Please design the plate that carries two flight packs on one side of a multirotor. Take x outward from the aircraft's centre and y along it.

- The packs are stacked, 72 x 200 x 38 mm and 1.3 kg each, and cover x = 147 to 219. The lower one lies on two rubber pads, 60 x 60 x 2 mm, centred at (183, ±48).
- Four posts with M3 threads carry the plate from below, at (184, ±62) and (252, ±55).
- Two 25 mm straps hold the stack at y = ±40.
- The hub's top plate lies level with yours and ends at x = 145.
- A leg drive moves to within 1.5 mm of your plate's underside between y = -22 and 21.

Stay within x = 275 and y = ±112. Landings reach 2.5 g. Every gram counts. We need 50 a year.

The plate must hold 2.6 kg, let two straps pass and weigh little. I rout it from 3 mm phenolic laminate, which needs no tooling and is half as dense as aluminium.

The inner edge stands at x = 147, flush with the packs. That leaves 2 mm to the hub plate, enough for a strap to go down. On the outer side each strap has a slot of 30 x 4 mm at x = 221. None passes the middle, where the leg drive leaves no safe room for a strap.

The inner posts stand almost under the packs' centre line, so bending is small and five windows of 44 x 16 mm can come out. At 2.5 g half the load, 32 N, acts 14 mm inside the posts: 0.45 N m over 110 mm³ at the middle window, about 4 MPa.

The inner screws lie under the rubber pads, so all four are countersunk flush. Outside the packs the plate tapers to the outer posts.

The model, in OpenSCAD:

```openscad
// Battery tray.

$fn = 96;

CLEAR = 3.4;
SUNK_HEAD = 6.72;  // ISO 10642, M3
PLATE = 3;
WING_TIP = [264, 63];
TRAY_X = [147, 232];
TRAY_HALF = 102;
TRAY_POSTS = [for (p = [[184, 62], [252, 55]], side = [-1, 1]) [p[0], side * p[1]]];
PACK = [72, 200, 38];
PACK_X = TRAY_X[0] + PACK[0] / 2;
STRAP_W = 25;
STRAP_YS = [-40, 40];
eps = 0.01;

// A polygon with rounded corners.
module outline(points, radius) {
    offset(r = radius) offset(delta = -radius) polygon(points);
}

module slot(length, width) {
    hull()
        for (side = [-1, 1])
            translate([side * (length - width) / 2, 0]) circle(d = width);
}

module countersunk_hole() {
    sink = (SUNK_HEAD - CLEAR) / 2;
    translate([0, 0, -PLATE - eps]) cylinder(d = CLEAR, h = PLATE + 2 * eps);
    translate([0, 0, -sink])
        cylinder(r1 = CLEAR / 2, r2 = SUNK_HEAD / 2 + eps, h = sink + eps);
}

edge = [[TRAY_X[0], TRAY_HALF], [TRAY_X[1], TRAY_HALF], WING_TIP];

module tray() {
    difference() {
        linear_extrude(PLATE)
            difference() {
                outline(concat(edge, [for (i = [2:-1:0]) [edge[i][0], -edge[i][1]]]), 6);
                for (y = STRAP_YS)
                    translate([TRAY_X[0] + PACK[0] + 2, y]) rotate(90) slot(STRAP_W + 5, 4);
                for (y = concat([-84, 0], STRAP_YS, [84]))
                    translate([PACK_X, y]) slot(44, 16);
            }
        for (p = TRAY_POSTS)
            translate([p[0], p[1], PLATE]) countersunk_hole();
    }
}

tray();
```
